- Sits on a drum's shaft between two ball bearings, sets their distance and serves as the target of a rotation sensor.
- Shaft: 20 mm, stainless 304. Bearings: 6204, with 21 mm between their facing sides; only the inner rings may be touched, and they are 28.6 mm across.
- Sensor: M8 inductive switch, 2 mm range on plain steel, pointing at the shaft midway between the bearings. Its tip stands 15 mm from the shaft's axis.
- The shaft turns at 10 to 45 rpm. The heating stops if no pulse comes for 2 s.
- It must turn with the shaft and still come off for repair.
- Sealed, greased space.
- 500 needed each year.

A sleeve 21 mm long and 28 mm across fills the gap, touches only the inner rings and passes 1 mm from the sensor's tip. I turn it from free-cutting steel, because the switch has its full 2 mm range on plain steel and less on stainless.

Two cross-drillings make four 10 mm windows at mid-length, wider than the 8 mm switch. Straight ahead through a window the nearest metal is the shaft, 5 mm from the tip and out of range. The window's rim is nearer: 1 mm outside the switch's edge and 1 mm below it, so 1.4 mm away. It lies beside the sensing field and not in front of it, so the signal should drop, but this must be tried with the chosen switch on the first spacer. Four windows give a pulse every 60 / (10 × 4) = 1.5 s at the slowest speed, inside the 2 s limit; two would give one every 3 s. Full rings 5.5 mm long remain at both ends to bear on the bearings.

The bore is 20.1 mm, which slides over the shaft and leaves a film for retaining compound.

The model, in CadQuery:

```python
"""Bearing spacer. Its four windows pass the spin switch."""

import cadquery as cq

SPACER_L = 21
SPACER_D = 28
SPACER_BORE = 20.1
SPACER_WINDOW = 10

spacer = (
    cq.Workplane("XY")
    .circle(SPACER_D / 2)
    .circle(SPACER_BORE / 2)
    .extrude(SPACER_L)
    .faces(">Z")
    .edges(cq.selectors.RadiusNthSelector(0))
    .chamfer(0.5)
)
for plane in ("XZ", "YZ"):
    window = (
        cq.Workplane(plane, origin=(0, 0, SPACER_L / 2))
        .circle(SPACER_WINDOW / 2)
        .extrude(SPACER_D, both=True)
    )
    spacer = spacer.cut(window)

result = spacer
```
